The lower half of a drone's removable battery is also the drone's belly, so it meets landings and drops; 200,000 a year. Datum is the floor below the rotors' centre, y to the tail, z up: the outside carries on the hull, flat at z 5.9, some 30 mm wide at the lid's joint (z 20.15), from y −6.3 to a curved tail at y 48.5. It houses a soft cell of 20 × 35 × 7.5 mm and a 25 × 20.7 × 0.8 mm board (underside z 16, from y −5.3) with a USB-C socket, 8.94 × 3.2 mm, facing forward; 5 mm long, 1.4 mm screws come through the lid at (±9.8, −2.4), also clamping the board, and at (±8, 44), where the lid bears at z 18.55. The lid's latch has a 6 mm wide thumb piece over the tail, underside at z 22.9, which needs 1.2 mm of downward travel.

A belly that lands and drops needs toughness at little weight, so the case is an open tray in PP, injection moulded with 0.7 mm walls and drawn upward.

The soft cell lies on the floor. Four side ribs centre it with about 0.45 mm a side, and two ribs ahead stop it before it reaches the front bosses. Those two rise to z 16 and also carry the middle of the board.

Four bosses of 2.8 mm take the screws. The front pair ends at z 16 under the board, so one screw clamps lid, board and case. The rear pair ends at z 18.55.

A notch 9.4 mm wide in the front wall clears the USB-C socket and is open at the rim, so it needs no slide in the mould. That face is hidden in the drone, so the pack must come out to be charged.

At the tail a 5.2 mm wide tab rises to z 21.2. It stops the thumb piece after about 1.7 mm, beyond the 1.2 mm it needs but before the latch is overbent.

CAD program (CadQuery, mm):

```python
"""Battery case."""

import math
import cadquery as cq

THIN = 0.7  # PP mouldings: shell, frame, cowl and battery
DRAFT, BOSS_DRAFT, SHUT_DRAFT = 0.6, 0.9, 3  # walls and ribs; bosses and bores; edges of openings, where the mould's halves shut on each other
LEAN, TAPER, SHUT = (math.tan(math.radians(a)) for a in (DRAFT, BOSS_DRAFT, SHUT_DRAFT))
SPLIT_Z = 27
DECK_Z = 29
HULL = [
    (-58, 13.7, 42.8, 11.3, 46.3, 47.2, 25.2),
    (-52, 14.0, 42.9, 11.3, 46.3, 47.2, 25.2),
    (-47, 14.2, 43.0, 11.3, 46.3, 47.2, 23.9),
    (-36, 14.7, 42.4, 11.4, 46.2, 47.1, 16.4),
    (-29, 15.0, 40.5, 11.5, 46.0, 47.0, 11.9),
    (-24, 15.2, 35.7, 11.6, 45.7, 46.7, 8.8),
    (-19, 15.4, 30.7, 11.6, 45.3, 46.3, 6.7),
    (-9, 15.7, 28.6, 11.6, 44.2, 45.3, 5.9),
    (3, 15.8, 28.2, 11.5, 42.7, 43.8, 5.9),
    (15, 15.7, 28.0, 11.3, 40.6, 41.8, 5.9),
    (29, 15.1, 27.8, 10.7, 37.3, 38.5, 5.9),
    (40, 14.4, 27.7, 10.0, 34.3, 35.5, 5.9),
    (51, 13.1, 27.6, 9.2, 31.2, 32.3, 5.9),
]
BELLY_LEAN = 5.5
BELLY_R = 1.6
TAIL_Y, TAIL_R, TAIL_CUT = 48.5, 57, ((44.3, 5.9), (49, 12.5))  # the tail's face
LONG_SCREW_L = 5
PILOT_D = 1.1
BOSS_D = 2.8
SEAT_T = 0.9
BOARD_T = 0.8
CHARGE_Z = 16
PACK_Y = -6.3
PACK_TOP_Z = 20.85
BAY_Z = 24.4
LATCH_W = 6
LATCH_ROOT_Y = 32
LATCH_TURN = 6
THUMB_Z, THUMB_T = BAY_Z - 0.2, 1.3  # the latch's thumb piece
PACK_SCREWS, PACK_TAIL_SCREWS = [(x, -2.4) for x in (-9.8, 9.8)], [(x, 44) for x in (-8, 8)]
CELL_W, CELL_L, CELL_T, CELL_Y = 20, 35, 7.5, 6.6
LID_Z = PACK_TOP_Z - THIN
CELL_Z = HULL[-1][6] + THIN
CHARGE_TOP = CHARGE_Z + BOARD_T


def along(rows, at):
    """The row between the given ones, on curves that never overshoot them."""
    steps = [b[0] - a[0] for a, b in zip(rows, rows[1:])]
    rates = [[(v - u) / h for u, v in zip(a, b)] for a, b, h in zip(rows, rows[1:], steps)]
    slopes = [rates[0], *([2 * p * q / (p + q) if p * q > 0 else 0 for p, q in zip(a, b)] for a, b in zip(rates, rates[1:])), rates[-1]]
    k = max([0, *(i for i in range(len(steps)) if rows[i][0] <= at)])
    t, h = (at - rows[k][0]) / steps[k], steps[k]
    return [(1 + 2 * t) * (1 - t) ** 2 * a + t * (1 - t) ** 2 * h * p + t * t * (3 - 2 * t) * b + t * t * (t - 1) * h * q
            for a, b, p, q in zip(rows[k], rows[k + 1], slopes[k], slopes[k + 1])]


def stations(first, last, count):
    return [first + (last - first) * k / (count - 1) for k in range(count)]


def inset(points, walls):
    """A line of points moved to its left, each leg by its wall."""
    legs = []
    for (x0, z0), (x1, z1), wall in zip(points, points[1:], walls):
        size = math.hypot(x1 - x0, z1 - z0)
        nx, nz = (z0 - z1) / size, (x1 - x0) / size
        legs.append((nx, nz, nx * x0 + nz * z0 + wall))
    ends = [(p[0] + leg[0] * wall, p[1] + leg[1] * wall) for p, leg, wall in ((points[0], legs[0], walls[0]), (points[-1], legs[-1], walls[-1]))]
    corners = [((c * e - b * f) / (a * e - b * d), (a * f - c * d) / (a * e - b * d)) for (a, b, c), (d, e, f) in zip(legs, legs[1:])]
    return [ends[0], *corners, ends[1]]


def bosses(d, z0, z1, points):
    """Drafted bosses, d across at z1 and wider towards their root at z0."""
    boss = cq.Solid.makeCone(d / 2 + (z1 - z0) * TAPER, d / 2, z1 - z0)
    return cq.Workplane(origin=(0, 0, z0)).pushPoints(points).eachpoint(lambda loc: boss.moved(loc))


def ribs(x0, x1, y0, y1, z0, z1):
    """A drafted rib on either side, of these sizes at z1 and wider towards its root at z0."""
    x, g = (x0 + x1) / 2, (z1 - z0) * LEAN
    return (
        cq.Workplane(origin=(0, (y0 + y1) / 2, z0))
        .pushPoints([(-x, 0), (x, 0)])
        .rect(x1 - x0 + 2 * g, y1 - y0 + 2 * g)
        .extrude(z1 - z0, taper=DRAFT)
    )


def across(points):
    """A side view (y, z), drawn out to both sides."""
    return cq.Workplane("YZ").polyline(points).close().extrude(20, both=True)


def belly_section(y, wall=0.0):
    _, half, *_, keel = along(HULL, y)
    lean = math.tan(math.radians(BELLY_LEAN))
    side = lambda z: (half - (SPLIT_Z - z) * lean, z)
    steep = math.hypot(1, along(HULL, y + 0.5)[6] - along(HULL, y - 0.5)[6])
    _, corner, top = inset([(0, keel), side(keel), side(DECK_Z + wall)], [wall * steep, wall])
    toe, heel = (corner[0] - BELLY_R + wall, corner[1]), (corner[0] + (BELLY_R - wall) * lean, corner[1] + BELLY_R - wall)
    return (
        cq.Workplane("XZ", origin=(0, y, 0))
        .moveTo(-toe[0], toe[1])
        .lineTo(*toe)
        .bezier([corner, heel], includeCurrent=True)
        .lineTo(*top)
        .lineTo(-top[0], top[1])
        .lineTo(-heel[0], heel[1])
        .bezier([(-corner[0], corner[1]), (-toe[0], toe[1])], includeCurrent=True)
        .close()
        .val()
    )


def tail(wall):
    """What lies ahead of the curved tail, with draft from the seam down."""
    lean, r = math.tan(math.radians(1.5)), TAIL_R - wall
    top_z = SPLIT_Z + 10
    return (
        cq.Workplane("XZ", origin=(0, TAIL_Y - TAIL_R, 0))
        .polyline([(0, top_z), (r + (top_z - SPLIT_Z) * lean, top_z), (r - SPLIT_Z * lean, 0), (0, 0)])
        .close()
        .revolve(360, (0, 0), (0, 1))
    )


def belly(wall):
    """The lower fuselage with the battery, solid; with a wall, the room inside it."""
    (y0, z0), (y1, z1) = TAIL_CUT
    slope = inset([(2 * y0 - y1, 2 * z0 - z1), (3 * y1 - 2 * y0, 3 * z1 - 2 * z0)], [wall])
    body = cq.Solid.makeLoft([belly_section(y, wall) for y in stations(HULL[0][0], HULL[-1][0], 38)])
    return cq.Workplane(obj=body).intersect(tail(wall)).cut(across([*slope, (70, 0)]))


def pilots(seat_z, points, length):
    """The pilot holes for screws whose heads bear at seat_z and whose tips point down."""
    return cq.Workplane(origin=(0, 0, seat_z)).pushPoints(points).circle(PILOT_D / 2).extrude(-(length + 0.55))


PACK_TAIL_Z = LID_Z - 1.6  # top of the rear bosses


def pack(wall, top):
    y = PACK_Y + wall
    return belly(wall).intersect(across([(y, top), (y + top * LEAN, 0), (60, 0), (60, top)]))


def usb_notch():
    """For a USB-C receptacle, 8.94 x 3.2."""
    z0, z1 = LID_Z + 1, CHARGE_TOP - 0.2
    x = 4.7 + (z0 - z1) * SHUT
    return (
        cq.Workplane("XZ", origin=(0, PACK_Y + 2, 0))
        .polyline([(-4.7, z1), (4.7, z1), (x, z0), (-x, z0)])
        .close()
        .extrude(3)
    )


def latch_stop():
    """Here the case's tail wall rises under the thumb piece, so that the latch can't be overbent."""
    z0 = LID_Z - 0.5
    z1 = THUMB_Z - THUMB_T - (TAIL_Y - 0.2 - LATCH_ROOT_Y) * math.tan(math.radians(LATCH_TURN))
    return cq.Workplane(origin=(0, TAIL_Y - 2, z0)).box(LATCH_W - 0.8, 3, z1 - z0, centered=(True, False, False))


room = (
    pack(THIN, BAY_Z)
    .cut(bosses(BOSS_D, 5, CHARGE_Z, PACK_SCREWS))
    .cut(bosses(BOSS_D, 5, PACK_TAIL_Z, PACK_TAIL_SCREWS))
    .cut(ribs(8.5, 15, CELL_Y - 1.2, CELL_Y - 0.45, 5, CHARGE_Z))  # stop the cell, carry the board
)
for y in (CELL_Y + 6, CELL_Y + CELL_L - 6):
    room = room.cut(ribs(CELL_W / 2 + 0.45, 15, y - THIN / 2, y + THIN / 2, 5, CELL_Z + CELL_T - 1.5))  # centre the cell

case = (
    pack(0, LID_Z)
    .union(belly(0).intersect(latch_stop()))
    .cut(room)
    .cut(pilots(CHARGE_TOP + SEAT_T, PACK_SCREWS, LONG_SCREW_L))
    .cut(pilots(PACK_TAIL_Z + SEAT_T, PACK_TAIL_SCREWS, LONG_SCREW_L))
    .cut(usb_notch())
)

result = case
```
